- Encloses a track motor, a junction box and a grease pump beside a moving carriage.
- Datum: distance out from the track's centre line, y along it from the carriage's middle, height over the floor.
- Lid, 3 mm: underside at 380, covering 470 to 860 out and y −430 to 420, less a corner 470 to 770 out and y −430 to −210. The shell is joined to it.
- Motor: enters from the track side at y 0; lowest point 181 high, far end 825 out.
- Floor studs pass below, up to 163.
- Two posts end at height 178, at 520 out and y ±195, with M6 threads.
- Pump: four M6 at 663 ± 40 out, y −270 ± 35; 3 kg. Its reservoir sticks out past y −430.
- Junction box: two M6 at 640 ± 45 out, y −120.
- Slivers and oil mist.
- 200 a year.

Height settles the floor: it has to pass between studs at 163 and a motor at 181. A 3 mm sheet from 175 to 178 clears the studs by 12 mm and the motor by 3 mm, and lands on the two posts.

The shell is one laser-cut piece of S235 with two walls folded up from the floor, one along the outer side and one at the y 420 end. The track side stays open for the motor, and the other end for the pump's reservoir. Both walls rise to 380, where the lid is welded on and stiffens them.

Where the two bends would run into each other, the corner is relieved by 9 mm, three sheet thicknesses, so each wall folds freely. Eight 6.6 mm holes in the floor take the pump, the junction box and the posts. The coating goes on after welding.

CAD program (build123d, mm):

```python
"""Box shell. Floor, outer wall and end wall of the side box; drawn in its place, with the distance out along -x."""

from build123d import *

TOP = 380  # carriage top over the floor
CLEAR = {3: 3.4, 4: 4.5, 5: 5.5, 6: 6.6, 8: 9, 10: 11, 12: 13.5, 16: 17.5, 20: 22}
BOX_X, BOX_Y, BOX_LOW, BOX_T = (-860, -470), (-430, 420), 175, 3
BOX_ARM_Y = 195
BOX_POST = (-535, -505)
JUNCTION_AT = (-640, -120)
JUNCTION_BOLTS = [(-45, 0), (45, 0)]
PUMP_AT = (-663, -270)
PUMP_BOLTS = [(x, y) for x in (-40, 40) for y in (-35, 35)]
X, Y, Z = Vector(1, 0, 0), Vector(0, 1, 0), Vector(0, 0, 1)
CUT = Mode.SUBTRACT
ORIGIN = [(0, 0)]


def rod(d, z0, z1, points=ORIGIN, mode=Mode.ADD):
    with Locations([(u, v, (z0 + z1) / 2) for u, v in points]):
        Cylinder(d / 2, abs(z1 - z0), mode=mode)


def bore(d, z0, z1, points=ORIGIN):
    rod(d, z0, z1, points, CUT)


def outline(points, radii=()):
    """A flat shape through points; radii round its corners in turn."""
    corners = [Vector(p) for p in points]
    if sum(a.cross(b).Z for a, b in zip(corners, corners[1:] + corners[:1])) < 0:
        corners.reverse()
    with BuildSketch() as shape:
        with BuildLine():
            Polyline(corners, close=True)
        make_face()
        for point, radius in zip(points, radii):
            if radius:
                fillet(shape.vertices().sort_by_distance(Vector(point))[0], radius)
    return shape.face()


def folded(line, t):
    """The section of sheet t thick whose middle follows line, with square bends of inner radius t."""
    ways = [(Vector(b) - Vector(a)).normalized() for a, b in zip(line, line[1:])]
    sides = [Z.cross(w) * (t / 2) for w in ways]
    shifts = [sides[0], *(a + b for a, b in zip(sides, sides[1:])), sides[-1]]
    lefts = [a.cross(b).Z > 0 for a, b in zip(ways, ways[1:])]
    points = [Vector(p) + s for p, s in zip(line, shifts)] + [Vector(p) - s for p, s in zip(line, shifts)][::-1]
    return outline(points, [0, *(t if left else 2 * t for left in lefts), 0, 0, *(2 * t if left else t for left in lefts[::-1])])


BOX_POST_SCREWS = [(sum(BOX_POST) / 2, y) for y in (-BOX_ARM_Y, BOX_ARM_Y)]

(x0, x1), (y0, y1), low, relief = BOX_X, BOX_Y, BOX_LOW + BOX_T / 2, 3 * BOX_T
with BuildPart() as shell:
    extrude(Plane.XZ.offset(-y0) * folded([(x1, low), (x0 + BOX_T / 2, low), (x0 + BOX_T / 2, TOP)], BOX_T), y1 - y0 - relief, dir=Y)
    extrude(Plane.YZ.offset(x0 + relief) * folded([(y1 - 2 * relief, low), (y1 - BOX_T / 2, low), (y1 - BOX_T / 2, TOP)], BOX_T), x1 - x0 - relief, dir=X)
    bore(CLEAR[6], BOX_LOW, BOX_LOW + BOX_T, [(x + u, y + v) for (x, y), bolts in ((PUMP_AT, PUMP_BOLTS), (JUNCTION_AT, JUNCTION_BOLTS)) for u, v in bolts] + BOX_POST_SCREWS)

result = shell.part
```
